The jaw of a subsea arm is clamped to a rotating barrel that is also its grip cylinder. This part closes the cylinder, guides its 12 mm rod and clamps the jaw block. From the barrel's front end, an M28 × 1.5 thread runs 11 mm deep into a 25 mm bore. The piston stops 70 mm inside, where oil enters through the wall 69 mm from the end. The jaw block has a 34 mm hole with a ledge 1 mm ahead of the barrel's end. Beyond it a 40 mm recess runs 23 mm to the block's front face, which must stay free. Working pressure is 140 bar and proof pressure 210 bar, with sea water outside. The shop needs twelve a year.

Gland and clamping nut share one axis, so they become one piece, 94 mm long. Phosphor bronze lets the steel rod run directly in its 12 mm bore.

The inner end is only 19 mm across for 5 mm, so that oil from the port reaches the piston at its stop. Behind it the body fills the 25 mm bore and carries an O-ring groove, 60 mm inside the barrel. Two grooves in the rod's bore hold one ring against the oil and one against the sea.

The inner end is also the piston's stop. With 210 bar behind the piston, the oil pushes with 491 mm² × 21 MPa = 10.3 kN. The chamfered end face, from 13 to 18 mm across, sees 85 MPa, about half the proof stress of cast phosphor bronze. The body passes the force on to the thread, and at its outer O-ring groove, 21 mm across, sees 44 MPa. The 39 mm head bears on the ledge and ends flush with the block. A hexagon wouldn't leave room for a socket in the recess, so two 4 mm holes take a face spanner. Turning makes the form; the bore is reamed.

CAD program (CadQuery, mm):

```python
"""Jaw gland. The barrel's front end lies at z = 150, and +z points out of the barrel."""

import cadquery as cq

PLAY = 0.05  # off a shaft that runs or slides
LEAD = 0.5  # lead-in chamfer
M28_FINE = (28, 1.5)
GROOVE = {2: (1.6, 2.65), 2.5: (2, 3.15), 3: (2.4, 4.15)}  # O-ring cord: depth and width of its groove, 20% squeeze
HOUSING_X = 188
BARREL_END = 150
JAW_BORE = 25
JAW_FLOOR = 36
JAW_STROKE = 27
JAW_PISTON_L = 17
JAW_ROD_D = 12
JAW_GLAND_Z = JAW_FLOOR + JAW_PISTON_L + JAW_STROKE
JAW_GLAND_SEALS = (90, 96, 163)  # outside; on the rod; wiper
JAW_NUT_D, JAW_NUT_THREAD, JAW_NUT_PINS = 39, 11, (4, 29)  # the gland is also the nut that clamps the jaw block; a face spanner's holes
JAW_X = 340
JAW_Z = JAW_X - HOUSING_X
JAW_BLOCK = (56, 76, 22)


def groove(d, root, z, width):
    return [(d, z - width / 2), (root, z - width / 2), (root, z + width / 2), (d, z + width / 2)]


def ring_groove(seals, z, cord, d=None, inside=False):
    """The groove of an O-ring that seals on that diameter, cut in the diameter d."""
    depth, width = GROOVE[cord]
    return groove(d or seals, seals + 2 * depth * (1 if inside else -1), z, width)


JAW_NUT = (BARREL_END + 1, JAW_Z + JAW_BLOCK[2])
JAW_GLAND_THREAD = (M28_FINE, BARREL_END - JAW_NUT_THREAD + 1, JAW_NUT[0] - 3)

# Both sides of the half section are given rising, as (diameter, z)
outside = [
    (19, JAW_GLAND_Z),
    (19, JAW_GLAND_Z + 5),
    (JAW_BORE - PLAY, JAW_GLAND_Z + 5),
    *ring_groove(JAW_BORE, JAW_GLAND_SEALS[0], 2.5, JAW_BORE - PLAY),
    (JAW_BORE - PLAY, JAW_GLAND_THREAD[1]),
    (M28_FINE[0], JAW_GLAND_THREAD[1] + 1.5),
    *groove(M28_FINE[0], JAW_BORE + 0.8, JAW_NUT[0] - 1.5, 3)[:3],
    (JAW_NUT_D, JAW_NUT[0]),
    (JAW_NUT_D, JAW_NUT[1]),
]
inside = [
    (JAW_ROD_D, JAW_GLAND_Z),
    *(p for h in JAW_GLAND_SEALS[1:] for p in ring_groove(JAW_ROD_D, h, 2, inside=True)),
    (JAW_ROD_D, JAW_NUT[1]),
]

gland = (
    cq.Workplane("XZ")
    .polyline([(d / 2, z) for d, z in outside + inside[::-1]])
    .close()
    .revolve(360, (0, 0, 0), (0, 1, 0))
)

# Lead-ins at both ends and on the shoulder that enters the bore
gland = gland.faces("<Z").edges("%CIRCLE").chamfer(LEAD)
gland = gland.faces(">Z").edges("%CIRCLE").chamfer(LEAD)
gland = (
    gland.edges("%CIRCLE")
    .filter(lambda e: abs(e.Center().z - (JAW_GLAND_Z + 5)) < 0.01 and e.radius() > 11)
    .chamfer(LEAD)
)

# The face spanner's holes
result = (
    gland.faces(">Z")
    .workplane(origin=(0, 0, JAW_NUT[1]))
    .polarArray(JAW_NUT_PINS[1] / 2, 0, 360, 2)
    .hole(JAW_NUT_PINS[0], 6)
)
```
